At the end of a floor rail nearest to a seated person, a post holds a shock absorber that can be struck with 2.6 kN, 58 mm above the beam. The post has four M6 screws of its own; this part gives it a second hold from behind. Measured from the post's back face, the beam runs on for 78 mm, and its 10 mm top wall has M6 threads 35 mm back and 15 mm to each side of the post's middle. The post is 44 mm wide, with an M6 thread in its back, central and 11 mm up. The absorber's 20 mm tail must stay reachable, and the beam's edge lies 30 mm to one side. Forty go out each year.

The post needs something solid behind it that is fixed separately to the beam. A plain block does that: 70 mm long, 52 mm wide and 22 mm high, milled from 6061 bar.

It covers the post's full width and stops 4 mm inside the beam's edge. At 22 mm high it ends well below the absorber's tail, whose underside is at 48 mm.

Two M6 screws go down into the beam. At an assumed 6 kN of preload each and a friction of 0.15, they add 1.8 kN of grip to the post's own 3.6 kN. Together that is about twice the blow.

A third M6 runs lengthways through the block into the post and draws the two faces together, so the block takes load at once and not after a gap has closed. All heads are sunk 7 mm.

The model, in OpenSCAD:

```openscad
// Stop block. Backs a front buffer post, on the observer's side.

$fn = 96;

clear = 6.6;  // M6
sink = [11, 7];  // counterbore: diameter, depth
columns = [-15, 15];  // count outward from the post's middle
stop = [70, 52, 22];
r = 2;
eps = 0.01;


// A counterbored hole that enters at the origin and goes down through depth.
module screw_hole(depth) {
    translate([0, 0, -depth - eps])
        cylinder(d = clear, h = depth + 2 * eps);
    translate([0, 0, -sink[1]])
        cylinder(d = sink[0], h = sink[1] + eps);
}


difference() {
    linear_extrude(stop[2])
        offset(r = r) offset(delta = -r)
            translate([0, -stop[1] / 2])
                square([stop[0], stop[1]]);

    for (y = columns)
        translate([stop[0] / 2, y, stop[2]])
            screw_hole(stop[2]);

    translate([stop[0], 0, stop[2] / 2])
        rotate([0, 90, 0])
            screw_hole(stop[0]);
}
```
